- An energy chain's upper run slides on this rail where no lower run lies beneath it.
- Datum: middle of the rail's length, on the trough's floor.
- Sliding height: 50 mm, level with the top of the chain's lower run.
- The chain's side bands are of nylon, 8 mm wide, and run from 75 to 83 mm out from the trough's middle. The trough's floor is flat to 84 mm out; there its corner begins.
- Rails follow each other every 833 mm; the chain crosses the joints both ways at up to 1.25 m/s.
- Fixing: 4.8 × 19 mm tapping screws from below, through round 5.5 mm holes in 2 mm sheet, 76.5 mm out from the trough's middle, at 120 and 350 mm to either side of the datum. Nothing may show on top.
- 5 to 40 °C, oil mist, fine chips.
- 280 a year.

The chain is nylon, so its rail should be a slippery plastic that does not mind oil. HDPE sheet 15 mm thick gives the width directly, and a router cuts the outline without a mould.

The rail stands on edge, 50 mm high, and is wider than the 8 mm band that slides on it. At each end the top falls by 3 mm over 20 mm, so links coming from either side climb on and do not catch.

A length of 830 mm leaves 3 mm between rails. HDPE grows about 0.15 mm per metre and kelvin, so 20 K of warming takes 2.5 mm of it. The 830 mm must be measured at about 20 °C. The trough's holes set each rail's place, so at 40 °C 0.5 mm is left, however cold it was at fitting.

The screws do not yet allow this growth. Over 20 K the outer ones move about 1 mm against the steel, but in a 5.5 mm hole they have only 0.35 mm to either side, so they jam and work loose in the plastic. So before the rail is made, the trough's designer must turn the holes at 350 mm into slots along the rail, 5.5 mm wide and 8 mm long, which give 1.6 mm to either side; their screws are driven only until the heads touch. The inner screws move 0.33 mm and keep their round holes.

Four pilot holes of 3.6 mm go 22 mm into the lower edge. The screws reach 17 mm in, 5.7 mm of plastic remains on each side of the hole, and the sliding face stays whole.

The part in build123d (millimetres):

```python
"""Glide rail. It stands on y = 0, as high as the chain, with a ramp at each end."""

from build123d import *

TAPPING_PILOT = (3.6, 22)
POINT = 0.3  # of a twist drill, in diameters
CHAIN_H = 50
GLIDE_L = 830
GLIDE_W = 15
GLIDE_RAMP = (20, 3)
GLIDE_SCREWS = (-350, -120, 120, 350)
DOWN = (Align.CENTER, Align.CENTER, Align.MAX)
NEAR = (0, -1, 0)


def facing(at, way):
    """A place whose z points that way: out of a hole, or from a screw's tip to its head."""
    return Plane(at, z_dir=way).location


def drill_point(d, depth):
    with Locations((0, 0, -depth)):
        Cone(0, d / 2, POINT * d, align=DOWN, mode=Mode.SUBTRACT)


GLIDE_OUTLINE = [(a * x, y) for a in (1, -1) for x, y in [(GLIDE_L / 2, 0), (GLIDE_L / 2, CHAIN_H - GLIDE_RAMP[1]), (GLIDE_L / 2 - GLIDE_RAMP[0], CHAIN_H)][::a]]

with BuildPart() as rail:
    with BuildSketch():
        Polygon(*GLIDE_OUTLINE, align=None)
    extrude(amount=GLIDE_W / 2, both=True)
    with Locations(*[facing((x, 0, 0), NEAR) for x in GLIDE_SCREWS]):
        Hole(TAPPING_PILOT[0] / 2, TAPPING_PILOT[1])
        drill_point(*TAPPING_PILOT)

result = rail.part
```
